- Stiffens a sheet-metal outfeed chute where it hangs from a side plate, so that a person can lean on its lip.
- Distances run down the chute from its upper edge. The chute slopes at 24 degrees and its floor is 1.5 mm stainless steel, 295 mm long; this part lies under it.
- Two M5 screws come up through part and floor into the plate's lower edge, at 80 and 130 mm.
- The chute's folded side wall stands 30 mm outboard of the screws and begins at 65 mm. The bend's underside must stay free.
- A cross rib meets the lower end at 275 mm.
- Load: 300 N straight down on one corner of the lip.
- 80 a year, food room.

The lip hangs 165 mm beyond the last screw. Of the 300 N, 274 N act square to the floor, which makes 45 N m at that screw. The 1.5 mm floor alone would fold there.

A 5 mm strip of 304, 52 mm wide, is welded below it. Through the screw hole, strip and floor together are 46.5 mm wide and 6.5 mm thick: 327 mm³, so 138 MPa, against a yield of about 205 MPa. The side wall's help is left out of that figure.

The strip is centred on the screws and ends 4 mm short of the wall's outer face, clear of the bend. It runs from 68 to 275 mm, so it passes both 5.5 mm holes and meets the rib. It is flat, so laser cutting finishes it.

The part in build123d (millimetres):

```python
"""Chute doubler."""

from build123d import *

Z = Vector(0, 0, 1)
STANDING = (Align.CENTER, Align.CENTER, Align.MIN)
CLEAR = {3: 3.4, 4: 4.5, 5: 5.5, 6: 6.6, 8: 9, 10: 11}
CHUTE_TONGUE = 65  # the chute's side wall begins here
CHUTE_SCREW_S, DOUBLER_T, RIB_S = (80, 130), 5, 275


def facing(point, way):
    return Location(Plane(origin=point, z_dir=way))


def outline(points):
    """A polygon; a third number rounds that corner."""
    with BuildSketch() as sketch:
        Polygon(*[p[:2] for p in points], align=None)
        for radius in {p[2] for p in points if len(p) > 2}:
            corners = [Vector(p[:2]) for p in points if p[2:] == (radius,)]
            fillet([v for v in sketch.vertices() if any((Vector(v) - c).length < 1e-4 for c in corners)], radius)
    return sketch.sketch


def oblong(x0, x1, y0, y1, radius=0):
    return outline([p + (radius,) * bool(radius) for p in ((x0, y0), (x1, y0), (x1, y1), (x0, y1))])


def block(x0, x1, y0, y1, z0, z1, radius=0, mode=Mode.ADD):
    extrude(Pos(Z=z0) * oblong(x0, x1, y0, y1, radius), z1 - z0, dir=Z, mode=mode)


def boss(points, way, d, length, mode=Mode.ADD):
    with Locations(*[facing(p, way) for p in points]):
        Cylinder(d / 2, length, align=STANDING, mode=mode)


def drill(points, way, d, depth):
    boss(points, way, d, depth, Mode.SUBTRACT)


with BuildPart() as part:  # leads a hand's weight from the chute's wall to its screws
    block(-26, 26, -RIB_S, -CHUTE_TONGUE - 3, -DOUBLER_T, 0, 2)
    drill([(0, -s) for s in CHUTE_SCREW_S], -Z, CLEAR[5], DOUBLER_T)

result = part.part
```
